A lamp arm on an underwater drone starts at a fixed ball, which a two-jaw clamp grips at any angle. Heights are from the ball's centre.

- Ball: 25 mm, to suit divers' clamps. The jaws have ends of 14 mm radius and swing about its centre.
- A rubber ring, 21 mm inside and 2.5 mm thick, lies round the ball's middle and drags on the jaws when they are slack.
- It stands on a 6 mm plate whose top is 22 mm below the centre. The plate's hole is 12.6 mm across with flats 9.3 mm apart.
- Underneath there is room for an M8 washer of 1.6 mm and a lock nut 9.2 mm high.
- The arm twists or bends it with up to 6 N m.
- Salt water and scratches. Two on each drone, 120 a year.

At 10 mm diameter, 6 N m bends the neck to 61 MPa, well below the yield of 6061 aluminium near 275 MPa. The weakest section is the 6.2 mm undercut above the stud's thread, which 6 N m alone would bend to 256 MPa. So the nut must keep the collar's whole face on the plate, which takes about 1.9 kN. Tightened with 4 N m beyond its own drag, it pulls with about 2.5 kN, or 83 MPa in the undercut. A thicker neck would only take away swing. It runs into ball and collar with 2 mm fillets.

The collar's top lies 18 mm below the centre, so the jaws' 14 mm ends pass over it. Below, a 20 mm face spreads the bending on the plate.

A nut alone could let the ball turn when the arm is swung. Under the collar is a 12 mm key with two flats 9 mm apart. It is 5.5 mm long, shorter than the plate is thick, so the nut still clamps the plate. The M8 stud ends 18 mm below the plate's top, just past the lock nut.

The groove for the ring is 3.15 mm wide and 2 mm deep, which leaves the rubber slightly proud. Turned in one piece and hard anodised, the ball resists wear.

The part in FreeCAD (millimetres):

```python
"""Base ball."""

import math
import FreeCAD as App
import Part
from FreeCAD import Vector

SIDES = (1, -1)
GROOVE_W = 3.15
GROOVE_DEEP = 2
BALL_D = 25
NECK_D = 10
NECK_FILLET = 2
BASE_BALL = (64, 37, 133)
PLATE_Z = 105
PLATE_T = 6
STUD_D = 8
BASE_STUD_L = 18
BALL_KEY = (12, 9)
KEY_L = 5.5


def radius_arc(a, b, r):
    """An arc from a to b in the XZ plane, bulging to the left of its course, or to the right if r is negative."""
    chord = b - a
    rise = abs(r) - math.sqrt(r * r - chord.Length ** 2 / 4)
    left = Vector(-chord.z, 0, chord.x).normalize()
    return Part.Arc(a, (a + b) * 0.5 + left * math.copysign(rise, r), b)


def turned(profile):
    """A solid of revolution about z from (radius, z) corners; a third number is the radius of the arc that ends there."""
    edges = []
    for a, b in zip(profile, profile[1:] + profile[:1]):
        start, end = Vector(a[0], 0, a[1]), Vector(b[0], 0, b[1])
        if len(b) > 2:
            edges.append(radius_arc(start, end, b[2]).toShape())
        else:
            edges.append(Part.LineSegment(start, end).toShape())
    return Part.Face(Part.Wire(edges)).revolve(Vector(0, 0, 0), Vector(0, 0, 1), 360)


def block(x, y, z):
    return Part.makeBox(*(abs(b - a) for a, b in (x, y, z)), Vector(min(x), min(y), min(z)))


def ball(rim):
    """A ball with the groove for its friction ring, and its neck, down to the rim of a flat shoulder."""
    r, neck, w = BALL_D / 2, NECK_D / 2, GROOVE_W / 2
    out, share = neck + NECK_FILLET, BALL_D / (BALL_D + 2 * NECK_FILLET)
    drop, top, lip = math.sqrt((r + NECK_FILLET) ** 2 - out ** 2), r - 0.5, math.sqrt(r * r - w * w)
    return [(0, top), (math.sqrt(r * r - top * top), top), (lip, w, r), (r - GROOVE_DEEP, w), (r - GROOVE_DEEP, -w), (lip, -w), (out * share, -drop * share, r),
            (neck, -drop, -NECK_FILLET), (neck, rim[1] + NECK_FILLET), (out, rim[1], -NECK_FILLET), rim]


def stud_ball(seat, length, key):
    r, root, end = STUD_D / 2, -seat - key, -seat - length
    collar = [(10, 3.5 - seat), (10, -seat), (BALL_KEY[0] / 2, -seat), (BALL_KEY[0] / 2, root)]
    return ball((9.5, 4 - seat)) + collar + [(r - 0.9, root), (r - 0.9, root - 2), (r, root - 2), (r, end + 0.9), (r - 0.9, end), (0, end)]


BASE_STUD = stud_ball(BASE_BALL[2] - PLATE_Z - PLATE_T, BASE_STUD_L, KEY_L)


def key_flats(d, flats, shoulder):
    return [block((-d, d), (s * flats / 2, s * d), (shoulder, shoulder - KEY_L)) for s in SIDES]


result = turned(BASE_STUD).cut(key_flats(*BALL_KEY, PLATE_Z + PLATE_T - BASE_BALL[2]))
Part.show(result)
```
